The screw cap of a drone's spray tank has to seal against the rim of the filler neck, with the tank full and the machine tilting.

- The cap has a round recess for the seal, 102.8 mm across and 2 mm deep.
- The neck's rim is flat from 85 to 102 mm diameter. With the cap shut, it stands 0.3 mm inside the recess.
- A vent valve in the middle of the cap, under 10 mm across, must stay open to the tank.
- The seal must stay in the cap when it is unscrewed and turned over, and come out by hand for cleaning.
- It meets water-based farm chemicals and is opened for every load.
- 200 a year, plus spares.

With only 0.3 mm of travel, the seal has to fill the recess and be soft. I cut a flat ring from 2 mm NBR sheet, so the rim squeezes it by 15 per cent. Die cutting suits a flat ring and makes spares cheap.

The outside is 103.5 mm, 0.7 mm larger than the recess, so the ring is held by its own pressure. It needs no glue and can be pulled out for cleaning. The hole is 90 mm. That leaves a sealing band 6 mm wide on the flat of the rim, from 90 to 102 mm, and keeps the whole middle of the cap open to the vent valve.

The model, in FreeCAD:

```python
"""Tank gasket."""

import FreeCAD as App
import Part
from FreeCAD import Vector

TANK_NECK_D = 106

CAP_SEAL_T = 2
CAP_TOOTH = 1.6


def gasket_outline(neck):
    outer = Part.Wire(Part.makeCircle(neck / 2 - CAP_TOOTH + 0.35))
    inner = Part.Wire(Part.makeCircle(neck / 2 - 8))
    return Part.Face(outer).cut(Part.Face(inner)).Faces[0]


outline = gasket_outline(TANK_NECK_D)
thickness = CAP_SEAL_T

result = outline.extrude(Vector(0, 0, thickness))
Part.show(result)
```
